- Holds the rubber buffer that ends a robot arm's upward swing, should brakes and software let it through.
- Datum: the arm's pivot; x outward, heights above it, z along the pivot from the arm's mid-plane.
- It sits on an iron beam, top at 118 mm, from z = 30 to 55. Two M10 screws at x = 42 and 74, z = 41 pass through it and the beam and also hold the drive's bracket below.
- Buffer: 36 mm end face, one M8 screw, centred at x = 55, height 122, z = 0. It faces outward and down, its axis 38° off plumb.
- Force: 6.2 kN along the buffer's axis.
- Room: a plastic shell lies about 140 mm above the pivot at x = 86.
- Dry hall, 600 a year.

The buffer stands 41 mm to the side of the screws, so this is a short cantilever with little height to spare. Steel keeps it low: a 74 mm length of 55 × 25 mm S355 flat bar, milled and blackened.

- Over the beam it is cut to 18 mm, which puts its top at 136 mm, about 4 mm under the shell. The step leaves the full 25 mm at the buffer.
- There a slanted face is milled square to the buffer's axis. Across 25 mm of bar it is 40 mm long, enough for the 36 mm end.
- The screw heads are sunk 10 mm, because the outer one would otherwise meet the shell.
- Upward, 4.85 kN × 41 mm = 199 N m bends the section through the sunk heads to about 170 MPa. With the sideways part it is about 210, against a yield of 345 at this thickness.
- The M8 thread is tapped square to the slanted face.

The part in FreeCAD (millimetres):

```python
"""Upper stop. Lies on the base's beam, under two of the bracket's screws.

The origin is the arm's pivot. x points outward, y down, so heights are negative, and z along the pivot toward the screws.
"""

import math
import FreeCAD as App
import Part
from FreeCAD import Vector

ARM_LENGTH = 350
ARM_RANGE, OVERRUN = (-40, 90), 0.5
BASE_TOP = 118
STRIP = (60, 30, 244, 55)
BRACKET_Z = 30
BRACKET_T = 22
FOOT_SCREWS = (-44, -14, 42, 74)
BUFFER_LENGTH = 38
BUFFER_ALONG = 120
STOP_Z = -19
UPPER_BAR = (55, 25)
UPPER_STEP = (7, 28)
UPPER_SINK = (18, 10)
TIP_DEPTH = 22
ROOT_DEPTH = 47
CLEARANCE = {3: 3.4, 4: 4.5, 5: 5.5, 6: 6.6, 8: 9, 10: 11}
X, Z = Vector(1, 0, 0), Vector(0, 0, 1)


def bores(places, d, depth):
    """Holes from each place along its -z."""
    return [Part.makeCylinder(d / 2, depth, Vector(0, 0, 0), -Z).transformed(place.toMatrix()) for place in places]


def facing(point, way):
    return App.Placement(point, App.Rotation(Z, way))


FOOT_Y = BRACKET_Z + BRACKET_T / 2


def arm_half_depth(x):
    return (ROOT_DEPTH + (TIP_DEPTH - ROOT_DEPTH) * x / ARM_LENGTH) / 2


ARM_TAPER = math.degrees(math.atan((ROOT_DEPTH - TIP_DEPTH) / 2 / ARM_LENGTH))
UPPER_SEAT = (
    App.Placement(Vector(0, 0, 0), App.Rotation(Z, ARM_RANGE[0] - OVERRUN))
    * App.Placement(Vector(BUFFER_ALONG, -arm_half_depth(BUFFER_ALONG), 0), App.Rotation(Z, ARM_TAPER))
    * App.Placement(Vector(0, -BUFFER_LENGTH, 0), App.Rotation(X, -90))
)
UPPER_MIDDLE, UPPER_TOP, UPPER_END = sum(FOOT_SCREWS[2:]) / 2, UPPER_STEP[0] - BASE_TOP - UPPER_BAR[1], STRIP[3]
UPPER_SCREWS = [facing(Vector(x, UPPER_TOP, FOOT_Y), Vector(0, -1, 0)) for x in FOOT_SCREWS[2:]]

left = UPPER_MIDDLE - UPPER_BAR[0] / 2
stop = Part.makeBox(*UPPER_BAR, UPPER_END - STOP_Z, Vector(left, UPPER_TOP, STOP_Z))
step = Part.makeBox(*UPPER_BAR, UPPER_END, Vector(left, -BASE_TOP, UPPER_STEP[1]))
seat = Part.makeBox(2 * UPPER_BAR[0], 2 * UPPER_STEP[1], UPPER_BAR[0], Vector(-UPPER_BAR[0], -UPPER_STEP[1], 0))
stop = stop.cut(step).cut(seat.transformed(UPPER_SEAT.toMatrix()))

holes = bores([UPPER_SEAT], 8, UPPER_BAR[1])
holes += bores(UPPER_SCREWS, CLEARANCE[10], UPPER_BAR[1])
holes += bores(UPPER_SCREWS, *UPPER_SINK)
for hole in holes:
    stop = stop.cut(hole)

result = stop.removeSplitter()
Part.show(result)
```
